Each of the two plate axes in a microplate reader finds its zero when this part cuts the beam of a slotted optical sensor; with two in each instrument, 2,400 are needed a year. It hangs, 13 mm above the sensor's base, from a level moving face that has two M3 threads 20 mm apart along the travel. The sensor's slot runs parallel to them, 10.5 mm to the side, is 5 mm wide and lies open from 3 to 9.5 mm above the base; once cut, the beam must stay dark to the end of the travel, where the middle of the threads stands up to 9 mm past it, in air at up to 45 °C over open wells.

Nothing loads this part; it only has to be opaque, straight and in the right place. A 1.5 mm steel strip, laser cut and bent once, does that. Zinc plating protects it from the moist air.

The leg hangs in the middle of the slot with 1.75 mm free on each side. It ends 8.5 mm below the mounting face, so it dips 5 mm into the slot and stays 1.5 mm off its bottom. The flat part passes 2 mm over the sensor's top.

The leg is 29 mm long, 14.5 mm to either side of the screws' middle. At the end of the longer overrun, 9 mm past the beam, 5.5 mm of it still cover the light. The controller can therefore tell from the sensor alone on which side of the edge the axis stands when it is switched on. With a half-length under 9 mm the beam would open again near the end stop.

The model, in CadQuery:

```python
"""Flag."""

import cadquery as cq

CLEAR = {3: 3.4, 4: 4.5, 6: 6.6}
CLAMP_HOLES = [(-10, 0), (10, 0)]
FLAG_T = 1.5
FLAG_OFFSET = 10.5
FLAG_DROP = 8.5

inner = FLAG_OFFSET - FLAG_T / 2
outer = FLAG_OFFSET + FLAG_T / 2

result = (
    cq.Workplane("YZ")
    .polyline([
        (-4, 0),
        (outer, 0),
        (outer, -FLAG_DROP),
        (inner, -FLAG_DROP),
        (inner, -FLAG_T),
        (-4, -FLAG_T),
    ])
    .close()
    .extrude(14.5, both=True)
    # The bend, with an inner radius of one sheet thickness
    .edges(cq.selectors.NearestToPointSelector((0, outer, 0)))
    .fillet(2 * FLAG_T)
    .edges(cq.selectors.NearestToPointSelector((0, inner, -FLAG_T)))
    .fillet(FLAG_T)
    # Clearance holes for the two M3 screws
    .copyWorkplane(cq.Workplane("XY"))
    .pushPoints(CLAMP_HOLES)
    .hole(CLEAR[3], FLAG_T)
)
```
